A casing bed hangs on the front of a drilling rig's lift yoke by two 60 mm pins on each side, one 325 mm above the other. A pair of ears on each side carries these pins. The yoke's flat face stands 188.5 mm behind the pin axes, and the bed's parts fill 125 mm between the two ears, but at the lower pin only 25 mm beside the outer ear. When a foot of the rig hangs free, the joint sees about 320 kNm, which loads each pin with some 490 kN along the rig; up to 410 kN of that falls on one ear. Yearly need: 32.

The ear is a flat cantilever with two heavily loaded holes, so I cut it from 25 mm S355 plate and weld its straight rear edge to the yoke.

Bearing pressure in the hole settles the thickness: 410,000 / (60 x 25) = 273 MPa. At 20 mm it would be 342, with almost nothing left below the yield, which is 345 at this thickness.

The two pins pull in opposite directions, so the root sees 410 kN x 0.325 m = 133 kNm. A root 630 high gives 25 x 630² / 6 = 1.65 million mm³, or 81 MPa. The plate runs 140 below the lower pin and 165 above the upper one.

In front of the holes 140 mm of steel remains. The front corners are rounded by 110 below and 30 above, and cut edges are broken by 0.3 for the hand and the paint.

The part in FreeCAD (millimetres):

```python
"""Yoke ear."""

import math
import FreeCAD as App
import Part
from FreeCAD import Vector

EDGE_BREAK = 0.3  # cut edges that a hand meets are dressed to this before welding and painting
BED_PIN_HOLE = 60
FRAME_X = -1390
YOKE_GAP = 60
FIXED_T = 35
LIFT_T = 30
YOKE_PLAY = 1.5
FIXED_X = FRAME_X - 2 * FIXED_T - YOKE_GAP
LIFT_BACK_X = FIXED_X - YOKE_PLAY
LIFT_X = LIFT_BACK_X - 2 * LIFT_T - YOKE_GAP
BED_PIN_X = -1830
BED_PIN_PITCH = 325
EAR_T = 25


def sharp_edges(part, reach):
    """The sharp outside edges of a cut piece, with the mouths of its holes."""
    return [
        edge for edge in part.Edges
        if edge.BoundBox.ZLength < 1 or edge.CenterOfMass.x > reach - 1
    ]


def make_yoke_ear():
    reach = LIFT_X - BED_PIN_X
    c = math.sqrt(0.5)
    top_right = Vector(reach, 490, 0)
    bottom_right = Vector(reach, -140, 0)
    top_start, top_end = Vector(-170 + 30, 490, 0), Vector(-170, 490 - 30, 0)
    top_mid = Vector(-140 - 30 * c, 460 + 30 * c, 0)
    low_start, low_end = Vector(-170, -140 + 110, 0), Vector(-170 + 110, -140, 0)
    low_mid = Vector(-60 - 110 * c, -30 - 110 * c, 0)
    outline = Part.Wire([
        Part.LineSegment(bottom_right, top_right).toShape(),
        Part.LineSegment(top_right, top_start).toShape(),
        Part.Arc(top_start, top_mid, top_end).toShape(),
        Part.LineSegment(top_end, low_start).toShape(),
        Part.Arc(low_start, low_mid, low_end).toShape(),
        Part.LineSegment(low_end, bottom_right).toShape(),
    ])
    piece = Part.Face(outline).extrude(Vector(0, 0, EAR_T))
    for y in (0, BED_PIN_PITCH):
        piece = piece.cut(Part.makeCylinder(BED_PIN_HOLE / 2, EAR_T + 2, Vector(0, y, -1)))
    return piece.makeChamfer(EDGE_BREAK, sharp_edges(piece, reach))


result = make_yoke_ear()
Part.show(result)
```
